A soft, oily, tacky gel roller, 14 mm in diameter and 12 mm wide, lets a toy spider creep down glass. Please design the axle that the gel is moulded round.

Measure from the roller's mid-plane, along the axle. Two bearing cheeks have their inner faces at ±7.5 mm and are about 1 mm thick. Each has a notch 3.0 mm wide with a round bottom, open upward. Keepers 0.9 mm thick, centred at ±9.3 mm, close over the axle from above with a 3.0 mm round seat. Beyond them, ±14 mm is free.

The gel may not slip round the axle or rub on the cheeks. The bearings run dry, at 14 to 70 rpm, and only 0.8 mN·m turns the roller. A thumb may push the gel toward the keepers with 50 N. Assemblers can hold the finished roller only where there is no gel. Yearly need: 300,000.

Acetal suits dry bearings, and the gel's oil doesn't craze it. The axle is injection moulded, parted along its axis.

The journals are 2.7 mm, loose in the 3.0 mm notches. Their shoulders stand at ±7.3 mm, so the thumb's 25 N a side bends them over 2 mm to the keeper: 25 × 2 / 1.93 mm³ = 26 MPa. I allow 39 for repeated loads. The ends reach ±10.3 mm, just past the keepers, and are chamfered; they are also where the roller is gripped.

Between the journals a 3.6 mm core carries four ribs, 1 mm wide and 5 mm across, which key the gel. A 5.4 mm collar at each end of the 12 mm core stops the gel short of the cheeks. From there the axle tapers to a 4 mm thrust face, which keeps the rubbing radius small. End float is 0.4 mm or slightly more.

The model, in CadQuery:

```python
"""Axle."""

import cadquery as cq

LEAD_IN = 0.3
WINDOW_W = 15.0
ROLLER_W = 12.0
CORE_D = 3.6
KEYS, KEY_W, KEY_D = 4, 1.0, 5.0  # ribs that key the gel to the core
COLLAR_D, COLLAR_T = 5.4, 0.5
THRUST_D = 4.0
END_FLOAT = 0.4
JOURNAL_D = 2.7
AXLE_L = 20.6


def ribbed_core(length):
    """The axle's ribbed core, which the gel is moulded round."""
    core = cq.Workplane("YZ", origin=(-length / 2, 0, 0)).circle(CORE_D / 2).extrude(length)
    rib = cq.Workplane("XY").box(length, KEY_D / 2, KEY_W, centered=(True, False, True))
    for i in range(KEYS):
        core = core.union(rib.rotate((0, 0, 0), (1, 0, 0), i * 360 / KEYS))
    return core


collar, thrust, end = ROLLER_W / 2, (WINDOW_W - END_FLOAT) / 2, AXLE_L / 2
journal = (
    cq.Workplane("XY")
    .polyline([
        (collar, 0), (end, 0), (end, JOURNAL_D / 2 - LEAD_IN), (end - LEAD_IN, JOURNAL_D / 2), (thrust, JOURNAL_D / 2),
        (thrust, THRUST_D / 2), (collar + COLLAR_T, COLLAR_D / 2), (collar, COLLAR_D / 2),
    ])
    .close()
    .revolve(360, (0, 0, 0), (1, 0, 0))
)

result = ribbed_core(2 * collar).union(journal).union(journal.mirror("YZ"))
```
